To padlock an indoor switch off, its handle needs an eye that turns with it and meets a fixed one on the box. Measured from the handle's 8 mm pivot and the wall's outer face, the part fills the space from 0.9 to 4.9 mm out, between the ends of two sleeves and the handle, whose two M5 studs stand at 15 mm radius, one 15° below horizontal on the right and one opposite when off; the fixed bracket, 22 mm wide, is centred 44 mm to the left with its underside 7.5 mm above the pivot and its vertical eye 17 mm out. The handle turns 90° anticlockwise to switch on, and a pull on it can load the 6 mm shackle with 130 × 185/44 = 550 N downward; 3,000 are needed a year.

The eye must lie under the fixed bracket when off and drop away with the handle, so it sits on a tab bent outward from a flat plate. The plate is 4 mm S355, which fills the space behind the handle; it is laser cut, bent once and zinc plated.

A 42 mm disc takes the pivot and both studs and leaves 3 mm of steel outside the 5.5 mm stud holes. The tab is 22 mm wide like the bracket, and its top lies 3 mm below it. Its 8 mm hole is drilled after bending, so that it lines up with the fixed eye.

The arm from disc to tab is 16 mm deep and stays 1 mm below the start of the bend. The shackle pulls 14 mm in front of it and so twists it: 550 × 14/72 = 107 MPa in shear. With 550 × 23/171 = 74 MPa of bending that makes about 200 MPa together, safe in S355.

The model, in OpenSCAD:

```openscad
// Lock plate. Turns with the handle; when off, its tab lies under the padlock bracket. A shackle of 5 or more stops it before the blades stir.
// The origin is on the pivot's axis at the plate's rear face, 0.9 out from the wall; z points outward.
// HUB, LOCK_X and LOCK_Z count from the middle and the underside of the box.

$fn = 96;

STRAP = 4;
M5_HOLE = 5.5;
PIVOT_HOLE = 8.3;
HUB = [65, 117];
HANDLE_W = 42;
STUD_R = 15;
STUD_ANGLE = -15;
LOCK_X = 21;
LOCK_Z = 126;
LOCK_W = 22;
LOCK_REACH = 26;
SHACKLE_D = 8;
LOCK_EYE = LOCK_REACH - 9;
LOCK_TAB = LOCK_Z - HUB[1] - 6.5;
WAVE_T = 0.9;  // room for the wall's paint and the wave washer that steadies the handle in its free play
CORNER_R = 7;
eps = 0.01;

x = LOCK_X - HUB[0];
y = LOCK_TAB;
top = LOCK_REACH - WAVE_T;

function arc(c, r, from, to, n = 24) =
    [for (i = [0 : n]) let (a = from + (to - from) * i / n) c + r * [cos(a), sin(a)]];

// Section of a sheet bent up at its end; the inside radius is t.
module bent(t, start, bend, height) {
    c = [bend - 1.5 * t, 2 * t];
    polygon(concat(
        [[start, 0]],
        arc(c, 2 * t, -90, 0),
        [[bend + t / 2, height], [bend - t / 2, height]],
        arc(c, t, 0, -90),
        [[start, t]]
    ));
}

// Front view of the tab, with its upper corners rounded.
module tab_outline() {
    hull() {
        translate([-LOCK_W / 2, -eps]) square([LOCK_W, STRAP]);
        for (side = [-1, 1])
            translate([side * (LOCK_W / 2 - CORNER_R), top - CORNER_R]) circle(CORNER_R);
    }
}

module tab() {
    difference() {
        intersection() {
            translate([x, 0, 0]) rotate([90, 0, 90])
                linear_extrude(LOCK_W + 2 * eps, center = true)
                    bent(STRAP, y - 23, y, top + eps);
            translate([x, 0, 0]) rotate([90, 0, 0])
                linear_extrude(2 * HANDLE_W, center = true) tab_outline();
        }
        translate([x, y, LOCK_EYE - WAVE_T]) rotate([90, 0, 0])
            cylinder(d = SHACKLE_D, h = 2 * STRAP, center = true);
    }
}

module plate() {
    linear_extrude(STRAP) difference() {
        union() {
            circle(d = HANDLE_W, $fn = 192);
            polygon([[x, y - 23], [0, y - 23], [0, y - 7], [x, y - 7]]);
        }
        circle(d = PIVOT_HOLE);
        for (a = [0, 180])
            rotate(STUD_ANGLE + a) translate([STUD_R, 0]) circle(d = M5_HOLE);
    }
}

union() {
    tab();
    plate();
}
```
